- This lid closes the gear case of an exoskeleton's joint drive and carries the motor, the output bearing and a circuit board.
- Datum: joint axis at x = 0, case's inner face at z = 0. The case rim is at z = 20, with R41 round the axis and R32 round x = 90.
- Output bearing: 61 mm outside, 5 mm wide, from z = 23. A screwed ring must clamp it.
- Shaft bearings: a 10 x 6 mm needle cup at x = 38, from z = 20.5; a 9 x 4 mm ball bearing at x = 66.5, from z = 20.
- Motor: x = 90.25, face at z = 24.5, 16 mm pilot, three M3 on a 22 mm circle. It is 43 mm across, and its terminal tab, 20 mm wide, reaches to x = 62.25 with its underside at z = 27.5.
- Two 4 mm dowels at x = 51.5, y = ±27.
- Case: M3 threads for screws from above at x = 94, y = ±27, and on a 36.5 mm radius at ±24°, ±90° and ±135° from -X. M3 screws come up through the case at x = 46, y = ±29.5 into the lid, and at x = 68.5, y = ±27.5 through the lid into the drive's cover.
- Clamp ring: M3 screws on a 34.6 mm radius at 0°, ±46°, ±66°, ±113° and ±159° from -X. 3 mm stop pins stand on the same radius, 10° to each side of the screws at ±46°, ±66° and ±159°.
- Board: underside at z = 41, M3 screws at x = 44 and 59.5, y = ±24.6.
- An arm 28 mm wide sweeps over the lid to 113° from -X, either way. Leave 12 mm for a finger.
- Loads: 35 Nm drive torque, and 1.3 kN from stops on the ring.
- 160 a year; fitters close it by hand.

Two bearings here must agree with each other and with the dowels, so their seats are milled in one set-up from above. The material is 7075-T6, anodised with the seats masked.

The output bearing's seat is 4.85 mm deep. The ring therefore stands 0.15 mm proud and is clamped before the clamp ring can touch the lid. A ledge 1.5 mm wide supports it from below. Between this seat and the needle cup, 2.5 mm of metal remains. Nine M3 threads hold the clamp ring, and ten reamed holes take the stops' pins in the places for either joint and either side.

The lid is 7.85 mm thick round the output bearing and the needle cup, but only 4.5 mm under the motor, which brings the motor down to its face height.

The ball bearing's seat is 4.15 mm deep and ends close under the motor's face. If the lid stayed at z = 24.5 past x = 63.5, a relief of 0.4 mm would reach z = 24.55. This would leave a hole into the gear case beside the motor, and a shoulder only 0.35 mm thick. So the floor at z = 26.5 under the motor's tab runs on over the bearing to 0.5 mm from the motor, and the relief is 0.15 mm deep. 2.2 mm of metal closes the seat. In the narrow strip under the motor's edge only 0.2 mm does, and the shoulder there is still 0.35 mm thick. General tolerances of ±0.1 mm on both faces could use up that 0.2 mm, so the relief's floor and the motor's face are held to ±0.05 mm from the case rim, which leaves at least 0.1 mm. The seat's depth is held to +0/−0.05 mm, so the relief stays at least 0.1 mm deep and keeps the bearing's inner ring off the lid.

Two cheeks rise to z = 41 and carry the board. They stand 43 mm apart and are cut back at an angle, so 13 mm remains to the arm at 113°. The dowel holes slide on their pins, which lets the lid close by hand.

The part in CadQuery (millimetres):

```python
"""Case lid."""

import math
import cadquery as cq

HIP_RANGE = (-20, 110)
KNEE_RANGE = (0, 110)
PITCH = {3: 0.5, 4: 0.7, 5: 0.8, 6: 1.0}
CORE = {3: 2.5, 4: 3.3, 5: 4.2, 6: 5.0}
CLEAR = {3: 3.4, 4: 4.5, 5: 5.5, 6: 6.6}
SINK = 2.24  # head of an ISO 10642 screw, in diameters
RUN_OUT = 3  # pitches of core hole under a blind thread
LEAD_IN = 0.3
PINION_TEETH = 15
WHEEL_TEETH = 80
FIRST_MODULE, SECOND_MODULE, OUTPUT_MODULE = 0.5, 0.6, 0.8
SECOND_X = OUTPUT_MODULE * (PINION_TEETH + WHEEL_TEETH) / 2
FIRST_X = SECOND_X + SECOND_MODULE * (PINION_TEETH + WHEEL_TEETH) / 2
MOTOR_X = FIRST_X + FIRST_MODULE * (PINION_TEETH + WHEEL_TEETH) / 2
PRESS = 0.025
SEAT_SLIP = 0.005
END_FLOAT = 0.15
BALL_BEARINGS = {"684": (4, 5.6, 9, 4), "695": (5, 7.6, 13, 4), "626": (6, 10.2, 19, 6), "6800": (10, 12.9, 19, 5)}  # bore, inner ring, outside, width
NEEDLE_CUP = 10
ROLLER_OUTSIDE = 61
ROLLER_WIDTH = 5
NIP = 0.15  # the output bearing's outer ring stands so far proud of its seat, and is clamped
POD_R = 41
POD_TOP_X = 90
POD_TOP_R = 32
CASE_H = 20
ROLLER_Z = 23
SEAM = 23
MOTOR_PAD = 24.5
BOARD_Z = 41
ROLLER_TOP = ROLLER_Z + ROLLER_WIDTH
DECK = ROLLER_TOP - NIP
RELIEF = 0.15  # leaves 0.2 mm of metal under the motor's edge, so its floor and the motor's face are held to 0.05 mm
CUTTER_ROOM = 3.2
DOWEL = 4
DOWELS = [(51.5, -27), (51.5, 27)]
FLANGE_SCREWS = [(94, -27), (94, 27)]
DECK_SCREWS = [(46, -29.5), (46, 29.5)]
COVER_SCREWS = [(68.5, -27.5), (68.5, 27.5)]
RING_BORE = 58
RING_SCREW_R = 34.6
LID_SCREW_R = 36.5
NECK = 28
OVERTRAVEL = 3
STOP_LEAD = 46
STOP_HOLE = 3.02
STOP_PIN_ANGLE = 10
STOP_PIN_DEPTH = 4
STOP_ANGLE = {"knee": KNEE_RANGE[0] - STOP_LEAD, "hip": HIP_RANGE[0] - STOP_LEAD, "flexion": HIP_RANGE[1] + OVERTRAVEL + STOP_LEAD}
RING_SCREWS, STOP_HOLES, LID_SCREWS = [
    [(-radius * math.cos(math.radians(a)), radius * math.sin(math.radians(a))) for a in sorted({s * a for a in angles for s in (-1, 1)})]
    for radius, angles in ((RING_SCREW_R, (0, 113, *STOP_ANGLE.values())), (RING_SCREW_R, [a + s * STOP_PIN_ANGLE for a in STOP_ANGLE.values() for s in (-1, 1)]), (LID_SCREW_R, (24, 90, 135)))
]
FINGER_ROOM = 13  # left between a cheek and the arm that closes on it
ARM_SLOT_END = 45
TAB_RECESS = (60, 26.5)  # in the deck, under the motor's terminal tab: start, floor
CHEEK_INSIDE, CHEEK_END, DECK_INSET = 21.5, 63.5, 4  # the lid's cheeks carry the board, clear of the tracks on its underside
BOARD_POSTS = [(x, y) for x in (44, 59.5) for y in (-24.6, 24.6)]
MOTOR_D = 43
MOTOR_PILOT = 16
MOTOR_PILOT_H = 1.5
MOTOR_PCD = 22
PINION_WAY = 10
MOTOR_HOLES = [(MOTOR_X + MOTOR_PCD / 2 * math.cos(math.radians(a)), MOTOR_PCD / 2 * math.sin(math.radians(a))) for a in (0, 120, 240)]


def hull(x0, r0, x1, r1, z0, z1):
    """Two circles on the X axis and their tangents."""
    s = (r0 - r1) / (x1 - x0)
    c = math.sqrt(1 - s * s)
    a, b = (x0 + r0 * s, r0 * c), (x1 + r1 * s, r1 * c)
    return (
        cq.Workplane(origin=(0, 0, z0))
        .moveTo(*a)
        .threePointArc((x0 - r0, 0), (a[0], -a[1]))
        .lineTo(b[0], -b[1])
        .threePointArc((x1 + r1, 0), b)
        .close()
        .extrude(z1 - z0)
    )


def pad(x0, x1, y0, y1, z0, z1, radius=0):
    block = cq.Workplane(origin=((x0 + x1) / 2, (y0 + y1) / 2, z0)).rect(abs(x1 - x0), abs(y1 - y0)).extrude(z1 - z0)
    return block.edges("|Z").fillet(radius) if radius else block


def discs(points, d, z0, z1):
    return cq.Workplane(origin=(0, 0, z0)).pushPoints(points).circle(d / 2).extrude(z1 - z0)


def sinks(points, d, z, down=True):
    """90 degree countersinks, d across at the face z."""
    cone = cq.Solid.makeCone(d / 2, d / 8, 3 * d / 8, dir=cq.Vector(0, 0, -1 if down else 1))
    return cq.Workplane(origin=(0, 0, z)).pushPoints(points).eachpoint(lambda loc: cone.moved(loc), True)


def tapped(points, size, z, depth):
    """Blind tapped holes from the face z; a negative depth goes down."""
    core_end = z + depth + math.copysign(RUN_OUT * PITCH[size], depth)
    return discs(points, size, z, z + depth).union(discs(points, CORE[size], z, core_end))


def seat(x, d, z, depth):
    """A bearing seat with its lead-in, and a relief under the inner ring."""
    return (
        cq.Workplane("XZ", origin=(x, 0, 0))
        .polyline([
            (0, z),
            (d / 2 + LEAD_IN, z),
            (d / 2, z + LEAD_IN),
            (d / 2, z + depth),
            (0.41 * d, z + depth),
            (0.41 * d, z + depth + RELIEF),
            (0, z + depth + RELIEF),
        ])
        .close()
        .revolve(360, (0, 0, 0), (0, 1, 0))
    )


def pod_outline(z0, z1, inset=0):
    return hull(0, POD_R - inset, POD_TOP_X, POD_TOP_R - inset, z0, z1)


STOP_HOLE_FLOOR = ROLLER_TOP - STOP_PIN_DEPTH - 0.5
LID_SEAT = (FIRST_X, BALL_BEARINGS["684"][2] + SEAT_SLIP, CASE_H, BALL_BEARINGS["684"][3] + END_FLOAT)


def lid_cheeks(z0, z1):
    """Their faces lie a finger's room beyond the arm at full flexion."""
    cheeks = (
        pod_outline(z0, z1, DECK_INSET)
        .intersect(pad(0, CHEEK_END, -POD_R, POD_R, z0, z1))
        .cut(pad(0, CHEEK_END, -CHEEK_INSIDE, CHEEK_INSIDE, z0, z1))
    )
    for s in (-1, 1):
        arm = pad(0, 2 * POD_R, s * POD_R, -s * (NECK / 2 + FINGER_ROOM), z0, z1)
        cheeks = cheeks.cut(arm.rotate((0, 0, 0), (0, 0, 1), s * (180 - HIP_RANGE[1] - OVERTRAVEL)))
    return cheeks.cut(discs([(0, 0)], 2 * POD_R, z0, z1))


def deck(z0, z1):
    return (
        pod_outline(z0, z1)
        .cut(pad(ARM_SLOT_END - LEAD_IN, 2 * POD_TOP_X, -POD_R, POD_R, z0, z1))
        .union(pod_outline(z0, z1, DECK_INSET))
        .cut(pad(CHEEK_END, 2 * POD_TOP_X, -POD_R, POD_R, z0, z1))
        .edges("|Z")
        .filter(lambda e: abs(e.Center().x - ARM_SLOT_END + LEAD_IN) < 0.01)
        .sort(lambda e: e.Center().y)[1:3]
        .fillet(2.2)
    )


def motor_pad(z0, z1):
    return (
        discs([(MOTOR_X, 0)], MOTOR_D + 1, z0, z1)
        .union(pad(SECOND_X, MOTOR_X, -14, 14, z0, z1))
        .union(deck(z0, z1))
        .edges("|Z")
        .filter(lambda e: abs(abs(e.Center().y) - 14) < 0.01)
        .fillet(CUTTER_ROOM)
    )


def upper_deck(z0, z1):
    """The deck runs on over the ball bearing, up to the motor."""
    return (
        pad(SECOND_X, MOTOR_X, -14, 14, z0, z1)
        .union(deck(z0, z1))
        .edges("|Z")
        .filter(lambda e: abs(abs(e.Center().y) - 14) < 0.01 and e.Center().x < MOTOR_X - 1)
        .fillet(CUTTER_ROOM)
        .cut(discs([(MOTOR_X, 0)], MOTOR_D + 1, z0, z1))
    )


part = (
    pod_outline(CASE_H, SEAM)
    .union(motor_pad(SEAM, MOTOR_PAD))
    .union(upper_deck(MOTOR_PAD, DECK))
    .union(lid_cheeks(DECK, BOARD_Z))
    .cut(pad(TAB_RECESS[0], MOTOR_X, -CHEEK_INSIDE, CHEEK_INSIDE, TAB_RECESS[1], DECK, CUTTER_ROOM))
    .cut(discs([(0, 0)], RING_BORE, CASE_H, DECK))
    .cut(discs([(0, 0)], ROLLER_OUTSIDE + SEAT_SLIP, ROLLER_Z, DECK))
    .cut(sinks([(0, 0)], ROLLER_OUTSIDE + 2 * LEAD_IN, DECK))
    .cut(discs([(SECOND_X, 0)], NEEDLE_CUP - PRESS, CASE_H, DECK))
    .cut(sinks([(SECOND_X, 0)], NEEDLE_CUP + 2 * LEAD_IN, CASE_H, down=False))
    .cut(seat(*LID_SEAT))
    .cut(discs([(MOTOR_X, 0)], PINION_WAY, CASE_H, MOTOR_PAD))
    .cut(discs([(MOTOR_X, 0)], MOTOR_PILOT + 0.03, MOTOR_PAD - MOTOR_PILOT_H - 0.2, MOTOR_PAD))
    .cut(discs(MOTOR_HOLES, CLEAR[3], CASE_H, MOTOR_PAD))
    .cut(sinks(MOTOR_HOLES, 3 * SINK, CASE_H, down=False))
    .cut(discs(FLANGE_SCREWS + LID_SCREWS + COVER_SCREWS, CLEAR[3], CASE_H, DECK))
    .cut(sinks(FLANGE_SCREWS, 3 * SINK, SEAM))
    .cut(sinks(LID_SCREWS, 3 * SINK, DECK))
    .cut(discs(RING_SCREWS, 3, CASE_H, DECK))
    .cut(tapped(DECK_SCREWS, 3, CASE_H, 10))
    .cut(tapped(BOARD_POSTS, 3, BOARD_Z, -6))
    .cut(discs(STOP_HOLES, STOP_HOLE, STOP_HOLE_FLOOR, DECK))
    .cut(discs(DOWELS, DOWEL + 0.02, CASE_H, BOARD_Z))
    .cut(sinks(DOWELS, DOWEL + 2 * LEAD_IN, CASE_H, down=False))
)

result = part
```
